A micro servo's case needs closing from below. Take z 0 at the base and x, y 0 at the case centre, x towards the lead; mm.

The case above ends at z 6.3, 19.9 × 8.2 with R1 corners. Its tapered posts reach down inside, starting 0.73 in from the outline, and press on the control board. The board is 10.4 × 6.6, centred at x 3.75, underside z 4.4; it needs support at its edges against that press.

The motor, Ø6 at x −5.8, ends at z 1.4 and must not drop if its glue fails. Only its rim, outside Ø5, may be touched; the middle is recessed 0.4.

Two screws, 1 × 17 with heads Ø1.9 × 0.8, enter from below at x −2.65, y ±2.95. Their tips must reach z 17.95 and their heads stay above z 0. Three Ø0.7 wires leave side by side through the end wall at z 1.3.

Use is dry and dusty. Yearly need: 200,000.

The screws set the first height: 17.95 − 17 puts the head seats at z 0.95, so the 0.8 mm heads stay 0.15 mm inside the base. Their notches are 2.5 mm wide and open to the base and the sides, so the mould forms them without slides.

The cap is moulded in PA6 with 0.7 mm walls and floor. Pads over the two head notches and a third at the far wall share one round seat at z 1.35. It traps the motor's rim with 0.05 mm of play and stays below the motor's recessed middle.

Ledges rise to z 4.4 under the board's edges, opposite the posts above, so the case screws clamp the board as they close the case.

The lead's notch is 2.7 mm wide for 2.1 mm of wires. It runs from the base up to z 2.0, so it also needs no slide. Once the case is closed, a bead of silicone fills the notch round the wires to keep dust out.

CAD program (build123d, mm):

```python
"""Bottom cap."""

import math
from build123d import *

LENGTH, WIDTH, CORNER = 19.9, 8.2, 1.0
LOWER_SEAM = 6.3
EDGE = 0.25
DRAFT = 0.5
WALL, ROOF_WALL, INNER_ROUND = 0.7, 0.7, 0.2  # thin enough to need nylon
LEAD_IN = 0.2
CLEAR = 0.1
LEAD_NOTCH_WIDTH, LEAD_NOTCH_HIGH = 2.7, 2.0
SCREW_X, SCREW_Y = -2.65, 2.95
HEAD_NOTCH, HEAD_SEAT = 2.5, 0.95
SCREW_CLEAR = 1.15
SCREW_BOSS = 2.2
HEAD_PAD = 0.5
MOTOR_X = -5.8
FACES = [0.8, 0.8, 1.0, 2.0, 3.7]
CEILING = 20.6
WHEEL_GAP = 0.2
END_PLAY = 0.05
STACK_Z = [CEILING - sum(face + WHEEL_GAP for face in FACES[k:]) for k in range(1, 5)]
WHEEL_Z = [STACK_Z[1] + FACES[2] - FACES[0], *STACK_Z]
DECK = WHEEL_Z[1] - WHEEL_GAP
MOTOR_TOP = DECK - WALL
POST = 0.9
RIB_X = -1.0
RIB_LENGTH = 2.8
RIB_REACH = 0.6
MOTOR_D = 6
MOTOR_LENGTH = 10
MOTOR_REAR = MOTOR_TOP - MOTOR_LENGTH
BOARD_Z = 4.4
LEAD_D = 0.7
ON_BASE = (Align.CENTER, Align.CENTER, Align.MIN)
SCREWS = [(SCREW_X, side * SCREW_Y) for side in (-1, 1)]
INNER_X, INNER_Y = LENGTH / 2 - WALL, WIDTH / 2 - WALL


def level(z):
    return Plane.XY.offset(z)


def case_outline(inset=0.0):
    """The case's rounded rectangle, drawn in by inset."""
    with BuildSketch(mode=Mode.PRIVATE) as outline:
        RectangleRounded(LENGTH - 2 * inset, WIDTH - 2 * inset, max(CORNER - inset, 0.3))
    return outline.sketch


def drafted(sketch, z_from, z_to, edge=0.0):
    """A flat sketch drawn from one height to another, its sides leaning in by the mould's draft; edge rounds the far end."""
    with BuildPart(mode=Mode.PRIVATE) as prism:
        with BuildSketch(level(z_from)):
            add(sketch)
        extrude(amount=z_to - z_from)
        draft([face for face in prism.faces() if abs(face.normal_at().Z) < 0.5], level(z_from), math.copysign(DRAFT, z_to - z_from))
        if edge:
            fillet(prism.faces().sort_by(Axis.Z)[-1 if z_to > z_from else 0].edges(), edge)
    return prism.part


def corner_posts(ends):
    """Posts in the corners of the given ends; they reach into the walls."""
    with BuildSketch(mode=Mode.PRIVATE) as posts:
        with Locations(*((end * INNER_X, 0) for end in ends)):
            with GridLocations(0, 2 * INNER_Y, 1, 2):
                RectangleRounded(2 * POST, 2 * POST, EDGE)
    return posts.sketch


def supports(ends):
    """Corner posts, and a rib beside each screw; the ribs and the posts toward the lead hold the board."""
    with BuildSketch(mode=Mode.PRIVATE) as posts:
        add(corner_posts(ends))
        with Locations((RIB_X, 0)):
            with GridLocations(0, 2 * INNER_Y, 1, 2):
                RectangleRounded(RIB_LENGTH, 2 * RIB_REACH, EDGE)
    return posts.sketch


with BuildPart() as cap:
    add(drafted(case_outline(), LOWER_SEAM, 0, EDGE))
    # Room between the screw bosses
    with BuildSketch(mode=Mode.PRIVATE) as room:
        add(case_outline(WALL))
        with Locations(*((x, math.copysign(INNER_Y, y)) for x, y in SCREWS)):
            SlotCenterToCenter(2 * (INNER_Y - SCREW_Y), SCREW_BOSS, rotation=90, mode=Mode.SUBTRACT)
    add(drafted(room.sketch, LOWER_SEAM, WALL, INNER_ROUND), mode=Mode.SUBTRACT)
    # Ledges under the board
    with BuildSketch(mode=Mode.PRIVATE) as ledges:
        add(supports((1,)))
        add(case_outline(WALL / 2), mode=Mode.INTERSECT)
    for ledge in ledges.faces():
        add(drafted(ledge, WALL, BOARD_Z))
    # Pads over the screw heads and at the far wall; the seat in all three traps the motor by its rim
    with BuildSketch(level(WALL)):
        with Locations(*((x, math.copysign(WIDTH / 2, y)) for x, y in SCREWS)):
            SlotCenterToCenter(WIDTH - 2 * SCREW_Y, HEAD_NOTCH + 2 * ROOF_WALL, rotation=90)
        with Locations((-INNER_X, 0)):
            RectangleRounded(2 * POST, POST, EDGE)
        add(case_outline(WALL / 2), mode=Mode.INTERSECT)
    extrude(amount=HEAD_SEAT + HEAD_PAD - WALL)
    with Locations((MOTOR_X, 0, MOTOR_REAR - END_PLAY)):
        Cylinder(MOTOR_D / 2 + CLEAR, HEAD_PAD, align=ON_BASE, mode=Mode.SUBTRACT)
    # Notches for the screw heads, open to the sides
    with BuildSketch():
        with Locations(*((x, math.copysign(WIDTH / 2, y)) for x, y in SCREWS)):
            SlotCenterToCenter(WIDTH - 2 * SCREW_Y, HEAD_NOTCH, rotation=90)
    extrude(amount=HEAD_SEAT, mode=Mode.SUBTRACT)
    with Locations(*((x, y, LOWER_SEAM) for x, y in SCREWS)):
        Hole(SCREW_CLEAR / 2)
    # Notch for the lead
    with BuildSketch(Plane.YZ.offset(LENGTH / 2)):
        RectangleRounded(LEAD_NOTCH_WIDTH, 2 * LEAD_NOTCH_HIGH, LEAD_D / 2)
    extrude(amount=-WALL - LEAD_IN, mode=Mode.SUBTRACT)

result = cap.part
```
